A pinion hangs on a motor shaft that points downward in a robot's base, and this piece, under one M6 screw in the shaft's end, keeps it from sliding off. Taking the pinion's lower end face as datum, the 19 mm shaft stops 0.5 mm inside it, the bore has a keyway 6 mm wide that reaches 12.3 mm from the axis, the tooth roots lie on 32.25 mm, and a turning reducer face passes 10.5 mm below. The screw's head is 10 mm across and 6 mm high; the spur teeth give no steady thrust, the space is greased, and 300 are needed a year.

The disc must bear on solid metal all round, so it has to cover the keyway, whose corners lie √(12.3² + 3²) = 12.7 mm from the axis. An outside of 26 mm does that and stays inside the tooth roots. The 6.6 mm hole passes the M6 screw.

Thickness is squeezed between two limits. With 3 mm of disc and 6 mm of head, 1.5 mm is left to the reducer. The disc also spans from the head to the edge of the bore, about 4.5 mm. As there's no thrust, 2 kN of clamping is plenty, and gives 2000 × 4.5 / 2π × 6 / (3² × 3.3 × ln(13 / 3.3)) = 210 MPa at the hole's edge, under the 235 of S235. The screw should therefore be tightened lightly and locked with adhesive. A flat disc like this is laser cut from sheet and zinc plated.

The model, in CadQuery:

```python
"""Pinion washer."""

import cadquery as cq

CLEARANCE = {3: 3.4, 4: 4.5, 5: 5.5, 6: 6.6, 8: 9, 10: 11, 14: 15.5}
outside = 26
bore = CLEARANCE[6]
thick = 3

result = cq.Workplane("XY").circle(outside / 2).circle(bore / 2).extrude(thick)
```
